Crossbar for the lift-up hood of a mower, 600 a year. It joins the hood's two side rails and carries the rear end of a set of guard fins.

- The rails are 25 mm square. Their inner faces lie 319 mm to each side of the hood's middle, measured at the bar's axis, and spread toward the rear at 12.5 degrees each. They also climb toward the rear at 10 degrees, and end 4 to 7 mm ahead of the bar's rear face. Where they meet the bar, their undersides lie up to 5 mm above its own.
- The fins' mounting strip lies on top, with M4 screws at 73 and 219 mm to each side of the middle.
- The upright front wall of a sheet cowl stands flat against the bar's rear face.
- Someone may lean on the shut hood: 500 N in the middle.
- Outdoors, with warm air from the engine below.

Fins above and a cowl behind both want flat faces, so the bar is square tube. At 25 mm it matches the rails' height. It is sawn from stock S235 with both ends mitred at 12.5 degrees, to lie flat against the splayed rails. Each end is welded along its front and top edges. Behind and below it reaches past the rail and stays partly open, so water can get in but also drains out. The weld is ample: 250 N at each end, on about 40 mm of weld with a 2 mm throat, is 3 MPa in shear. Bending adds more, at most 500 N x 638 mm / 8 = 40 N m if the rails held the ends rigid. Over a height of about 20 mm that pulls with 2,000 N on the 18 mm of weld along the top, which is 56 MPa and still low for S235.

A 2 mm wall is enough. Taken as a simple beam, 500 N x 638 mm / 4 = 80 N m, and with a section modulus of about 1,230 mm³ that is 65 MPa.

The same wall is too thin to tap, since it would hold fewer than three turns of an M4 thread. Four 6 mm holes in the top wall take blind rivet nuts instead. They are drilled in the top wall only, so the underside stays whole.

CAD program (build123d, mm):

```python
"""Hood tube."""

from math import cos, radians, tan
from build123d import *

WALL_T = 6
WALL_Y = 382
WALL_IN = WALL_Y - WALL_T
HINGE_X = 445
HINGE_Z = 433
KNUCKLE_R = 4
NOSE_SLOPE = 18.5
HOOD_SLOPE = 33
HOOD_CREASE = 62
HOOD_TUBE = (25, 2)
RAIL_START = (437, 237, 433.4)
RAIL_SPLAY = 12.5
CROSS_TUBE_Z = 542.5
COWL_X = (-240, -62)
FIN_X = (373, -55)
FIN_PITCH = (34, 48.6)
CARRIER_STRIP = (24, 3)
RIVET_NUTS = {4: (6, 9, 1, 5.5, 10), 6: (9, 13, 1.5, 7.5, 14)}  # hole, head and its height, start and end of the thread


def point(place, x=0, y=0, z=0):
    return (place * Pos(x, y, z)).position


def flipped(corners):
    return [(x, -y, *rest) for x, y, *rest in corners]


def both_sides(half):
    return [*half, *reversed(flipped(half))]


def facet(corners):
    """A flat face through corners (x, y, z); a fourth number rounds that corner."""
    face = Face(Wire.make_polygon([Vector(*c[:3]) for c in corners]))
    for c in corners:
        if len(c) == 4:
            face = face.fillet_2d(c[3], [face.vertices().sort_by_distance(c[:3])[0]])
    return face


def outline(*corners):
    """The same on the XY plane: (x, y) or (x, y, radius)."""
    return facet([(x, y, 0, *r) for x, y, *r in corners])


def holes(places, d, depth=8):
    with Locations(*places):
        Hole(d / 2, depth)


def tube_section(size, wall):
    square = lambda half, r: outline(*[(x * half, y * half, r) for x, y in ((1, 1), (-1, 1), (-1, -1), (1, -1))])
    return Face(square(size / 2, wall + 1).outer_wire(), [square(size / 2 - wall, 1).outer_wire()])


NOSE, HOOD = [Pos(HINGE_X, 0, HINGE_Z) * Rot(0, slope, 0) * Pos(0, 0, -KNUCKLE_R) for slope in (NOSE_SLOPE, HOOD_SLOPE)]
rail_inside = lambda x: RAIL_START[1] + (RAIL_START[0] - x) * tan(radians(RAIL_SPLAY)) - HOOD_TUBE[0] / cos(radians(RAIL_SPLAY))
LEDGE_Z, CROSS_TOP = point(HOOD, -HOOD_CREASE).Z, CROSS_TUBE_Z + HOOD_TUBE[0] / 2 + RIVET_NUTS[4][2]
CROSS_X, FRONT_STRIP_X = COWL_X[1] + HOOD_TUBE[0] / 2, FIN_X[0] - CARRIER_STRIP[0] / 2 + 2
FRONT_FIN_SCREWS, REAR_FIN_SCREWS = [[Pos(x, k * pitch, z + CARRIER_STRIP[1]) for k in (-4.5, -1.5, 1.5, 4.5)]
                                     for x, pitch, z in ((FRONT_STRIP_X, FIN_PITCH[0], LEDGE_Z), (CROSS_X, FIN_PITCH[1], CROSS_TOP))]

half = HOOD_TUBE[0] / 2
with BuildPart() as tube:
    extrude(Plane.XZ * tube_section(*HOOD_TUBE), WALL_IN, both=True)
    extrude(outline(*both_sides([(x, rail_inside(CROSS_X + x)) for x in (half + 1, -half - 1)])), half + 1, both=True, mode=Mode.INTERSECT)  # mitred to the rails
    holes([Pos(0, screw.position.Y, half) for screw in REAR_FIN_SCREWS], RIVET_NUTS[4][0], 5)

result = tube.part
```
